A tie of a floor track for pallet cars stands on two levelling feet, and we need the piece that spreads each foot's load on the concrete and holds it down. Measured along the track from the foot's middle, two upright M12 studs stand at 45 mm on either side and end in this piece, while the tie and its sleeves cover everything within 60 mm of the middle from above, so the site's 12 mm concrete screws, with 27 mm flange heads, must go in outside that. The worst load is 18.5 kN down or 4 kN up on a foot, the hall is dry apart from spilt drink, and we need 720 a year.

The piece has to anchor two studs and leave the floor screws within reach. A flat plate does both, laser-cut from S235, tapped, tumbled and zinc plated against spills.

The studs screw into M12 threads at ±45. The floor screws get 16 mm holes at ±78, so a 27 mm head ends 64 mm from the middle and clears the tie's sleeves by 4 mm. The usual 13.5 mm hole for an M12 bolt is too small here: a 12 mm concrete screw is named after its drill, and its thread, about 14 mm across, is some 0.5 mm too big to pass. A length of 190 leaves 9 mm of metal outside each of the 16 mm holes, and the head bears on a rim of 5.5 mm.

At 90 wide, the plate presses on the concrete with 18,500 / (90 x 190) = 1.1 MPa. Thickness follows from uplift: 2 kN at each stud, 33 mm from its floor screw, is 66 N m. Across the stud's hole, 78 x 10² / 6 = 1,300 mm³ takes that with 51 MPa. Ten millimetres also give the M12 thread nearly six turns. The corners have a 10 mm radius.

CAD program (FreeCAD, mm):

```python
"""Foot plate."""

import FreeCAD as App
import Part
from FreeCAD import Vector

TIE_W = 60
FOOT_W = 90
FOOT_L = 190
FOOT_T = 10
ANCHOR_Y = 78
ANCHOR_HOLE = 16  # a 12 mm concrete screw has a thread of about 14
TIE_SLEEVE_W = 30
FOOT_STUDS = [(0, s * (TIE_W + TIE_SLEEVE_W) / 2) for s in (-1, 1)]
BOTH = (-1, 1)


def rounds(d, centres):
    return [Part.makeCylinder(d / 2, FOOT_T, Vector(x, y, 0)) for x, y in centres]


plate = Part.makeBox(FOOT_W, FOOT_L, FOOT_T, Vector(-FOOT_W / 2, -FOOT_L / 2, 0))
corners = [
    e
    for e in plate.Edges
    if e.BoundBox.ZLength > FOOT_T / 2
]
plate = plate.makeFillet(FOOT_T, corners)

holes = rounds(12, FOOT_STUDS)
holes += rounds(ANCHOR_HOLE, [(0, s * ANCHOR_Y) for s in BOTH])  # for floor anchors
plate = plate.cut(holes)

result = plate
Part.show(result)
```
